In a vacuum gas manifold, each solenoid valve is a cartridge whose steel plunger moves without a sliding seal. This part encloses the plunger and holds the cartridge in a 316L block. Heights are from the face round the pocket, which is sunk 1 mm into the block, up positive.

- Pocket: M16 × 0.75 down to −4.8, flat floor at −6. Below it lies an 11 mm gas room, 6.5 mm deep.
- A 12 × 1 mm O-ring seals on the floor, squeezed to 0.75 mm.
- Seat, fitted from below: 7.03 mm land from −12 to −9.8, crown at −8.3, orifice 2.4 mm. Gas passes between room and orifice.
- Plunger: 6.9 mm diameter above −3.3, stroke 0.6 mm.
- Fixed core, closing the top at 19: 8 mm outside, spigot 6.97 × 0.5 mm.
- Coil with steel pole washer: 8.3 mm bore, stands at 2.5, comes off under vacuum.
- Vacuum to 1.33 bar absolute; 70 °C bake-out.
- 4,000 a year.

The coil's flux has to cross from the pole washer to the plunger, a gap of (8.3 − 6.9)/2 = 0.7 mm on each side. The tube wall fills 0.5 mm of it, so it must be thin. It must also be non-magnetic, or flux would run along the wall into the core and bypass the gap that pulls the plunger. 316L is both weldable and non-magnetic. Air pressure outside a vacuum stresses the wall by only 0.1 × 4/0.5 = 0.8 MPa.

One straight 7 mm bore locates the core's spigot, guides the plunger and grips the seat, so all three share an axis. It is turned in one chucking with the thread and seal face. The core is laser welded on, flush with the 8 mm outside, and the coil slides over both.

The foot stops metal to metal on the pocket floor, which fixes the O-ring's squeeze. Its thread starts 1.9 mm above that floor, clear of the end of the tapped thread. A 12 mm hexagon, 2.5 mm high, takes the spanner and carries the coil.

Two cross drillings make four 3 mm windows level with the seat's crown. They end below the plunger's sliding length, so their edges cannot score it.

CAD program (build123d, mm):

```python
"""Guide tube."""

from build123d import *

PILOT_L = 1.9
UNDERCUT = 1
GLAND = 0.75
RING_UNDER, STRETCH = 4, 0.3  # a foot's O-ring is so much smaller than its thread, and clings to its nose
FOOT_D, POCKET, FOOT_HEX, FOOT_HEX_H = 16, 6, 12, 2.5  # tightened to 4 Nm
CAGE_D, CAGE_END, WINDOW_D, WINDOW_Z = 8.6, -12, 3, -8
SLEEVE_D, SLEEVE_BORE, SLEEVE_TOP = 8, 7, 19
REAR = (0, 1, 0)
RIGHT = (1, 0, 0)


def thread(d, start, end, under=UNDERCUT):
    """Outline of a male thread, chamfered to its root at both ends."""
    return [(d - under, start), (d, start + under / 2), (d, end - under / 2), (d - under, end)]


def foot(d, depth, end=0):
    """Outline of a threaded foot: its nose stops on the pocket's floor and carries the O-ring, so the thread stays in air."""
    nose = d - RING_UNDER + STRETCH
    return [(nose, -depth), (nose, GLAND - depth), (d - UNDERCUT, GLAND - depth), *thread(d, PILOT_L - depth, end)]


TUBE_LINE = [(CAGE_D, CAGE_END), (CAGE_D, -POCKET), *foot(FOOT_D, POCKET), (FOOT_D - UNDERCUT, FOOT_HEX_H), (SLEEVE_D, FOOT_HEX_H), (SLEEVE_D, SLEEVE_TOP)]


def section(line):
    """The half section between an outline and the z axis."""
    with BuildSketch(Plane.XZ) as sketch:
        Polygon((0, line[0][1]), *[(d / 2, z) for d, z in line], (0, line[-1][1]), align=None)
    return sketch.sketch


def flats(across, z):
    """What is cut away round a hexagon."""
    with BuildSketch(Plane.XY.offset(z)) as sketch:
        Circle(across)
        RegularPolygon(across / 2, 6, major_radius=False, mode=Mode.SUBTRACT)
    return sketch.sketch


with BuildPart() as tube:
    revolve(section(TUBE_LINE), Axis.Z)
    extrude(flats(FOOT_HEX, 0), FOOT_HEX_H, mode=Mode.SUBTRACT)
    Hole(SLEEVE_BORE / 2)
    with Locations(*[Plane((0, 0, WINDOW_Z), z_dir=way) for way in (RIGHT, REAR)]):
        Hole(WINDOW_D / 2)

result = tube.part
```
